Under the step of a leg press, this part carries the low electrics and closes the machine's underside; 150 a year. With x from its front edge, y from the centreline and z from its underside, it hangs between frame tubes whose inner faces are at y ±211, on M5 screws at x 44 and 284, z 40, with spacers 2 mm thick, and cross tubes limit it to x −11 and 334. It holds a 14 kg transformer, 200 mm in diameter, on one M8 screw at x 119, y 105, a power supply at (272, −105), a battery at (274, 110), a seat driver at (159, −160), a controller on four stand-offs round (104, −62), a duct bracket with screws at x 19, y ±30, an M5 earth screw at (54, 8), and an 80 mm fan at (54, −155) that draws air from below.

One heavy unit and many light ones hang between two tubes, so a simple channel does the job: a floor with two upright sides, each screwed to a tube. It is laser-cut and bent twice from 2 mm galvanised steel, which also gives a good earth.

The channel is 418 mm wide, which leaves the spacers' 2 mm at each side, and 324 mm long, clear of both cross tubes. The transformer bends the floor with 140 N x 104 x 314 / 418 = 11 N m; over the full length that is about 50 MPa. Shocks in a van are still to be tested.

The sides are 55 mm high, with 6.6 mm holes that take up the frame's errors. Unit screws get 6 mm holes for M4 rivet nuts, since 2 mm gives too little thread. Seven slots, 6 mm wide, feed the fan and keep fingers out.

The model, in CadQuery:

```python
"""Electrics tray, drawn where it hangs in the machine: the brief's x 0 is at x 826 here, and its z 0 at z 95."""

from math import sqrt
import cadquery as cq

HALF, SKIN = 255, 2  # the machine housing's half width and sheet thickness
TUBE = (80, 40)
FRAME_GAP = 2  # between the frame and the sheet metal that goes over or into it; only the heads of spacer rivet nuts touch
FRAME_HALF = HALF - SKIN - FRAME_GAP
MAIN_Y = FRAME_HALF - TUBE[1] / 2
INNER = MAIN_Y - TUBE[1] / 2  # half the width between the main tubes
RIVET_NUT = {4: (6, 10), 5: (7, 11)}  # hole and length; they give tube and sheet a full thread
TRAY_X, TRAY_Z, TRAY_T, TRAY_H, TRAY_FIX = (826, 1150), 95, 2, 55, [(870, 135), (1110, 135)]
TRAY_HALF = INNER - FRAME_GAP
TRAY_EARTH = (880, 8)
TAB = 12
SUPPLY = (98, 160, 38, 1)
SEAT_DRIVER = (90, 64, 34, 0)
BATTERY = (76, 130, 40, 1)
TRANSFORMER_AT = (945, 105)
ON_TRAY = {"Power supply": (SUPPLY, [(1098, -105)]), "Seat driver": (SEAT_DRIVER, [(985, -160)]), "Release battery": (BATTERY, [(1100, 110)])}
FAN_AT = (880, -155)
FAN = 80
FAN_HOLES = 71.5
CARRIER_T = 3
CARRIER_TAB = 24
STANDOFF_D = 4.2
CONTROLLER_HOLES = (110, 70)
CONTROLLER_AT = (930, -62)
CLEAR = {3: 3.4, 4: 4.5, 5: 5.5, 6: 6.6, 8: 9, 10: 11}


def grid(a, b):
    """The four corners of an a x b pattern of holes."""
    return [(i * a / 2, j * b / 2) for i in (-1, 1) for j in (-1, 1)]


SHELL_HOLE = 6.6  # for M5: the play takes up the welded frame's errors


def tab_screws(unit, at=(0, 0)):
    reach = unit[unit[3]] / 2 + TAB / 2
    return [(at[0] + s * reach * (1 - unit[3]), at[1] + s * reach * unit[3]) for s in (-1, 1)]


TRAY_UNIT_SCREWS = [p for unit, places in ON_TRAY.values() for at in places for p in tab_screws(unit, at)]
FAN_SCREWS = [(FAN_AT[0] + x, FAN_AT[1] + y) for x, y in grid(FAN_HOLES, FAN_HOLES)]
CONTROLLER_SCREWS = [(CONTROLLER_AT[0] + x, CONTROLLER_AT[1] + y) for x, y in grid(*CONTROLLER_HOLES)]
CARRIER_LEG = TRAY_X[0] + 2 + CARRIER_T
CARRIER_TRAY_SCREWS = [(CARRIER_LEG + CARRIER_TAB - 10, s * 30) for s in (-1, 1)]
FAN_SLOTS, FAN_SLOT_W = [(FAN_AT[1] + y, round(2 * sqrt((FAN / 2 - 2) ** 2 - y * y))) for y in range(-30, 31, 10)], 6  # the fan's inlet
TRAY_HOLES = [
    (TRAY_UNIT_SCREWS + FAN_SCREWS + CARRIER_TRAY_SCREWS, RIVET_NUT[4][0]),
    ([TRAY_EARTH], RIVET_NUT[5][0]),
    ([TRANSFORMER_AT], CLEAR[8]),
    (CONTROLLER_SCREWS, STANDOFF_D),
]


def trough(half, z, r):
    """A block as long as the tray, from z up to the tray's rim, with its long bottom edges rounded."""
    return (
        cq.Workplane("XY", origin=(TRAY_X[0], 0, z))
        .box(TRAY_X[1] - TRAY_X[0], 2 * half, TRAY_Z + TRAY_H - z, centered=(False, True, False))
        .edges("|X and <Z")
        .fillet(r)
    )


tray = trough(TRAY_HALF, TRAY_Z, 2 * TRAY_T).cut(trough(TRAY_HALF - TRAY_T, TRAY_Z + TRAY_T, TRAY_T))
tray = tray.cut(cq.Workplane("XZ").pushPoints(TRAY_FIX).circle(SHELL_HOLE / 2).extrude(HALF, both=True))

floor = cq.Workplane("XY", origin=(0, 0, TRAY_Z))
for spots, d in TRAY_HOLES:
    tray = tray.cut(floor.pushPoints(spots).circle(d / 2).extrude(TRAY_T))
for y, length in FAN_SLOTS:
    tray = tray.cut(floor.pushPoints([(FAN_AT[0], y)]).slot2D(length, FAN_SLOT_W).extrude(TRAY_T))

result = tray
```
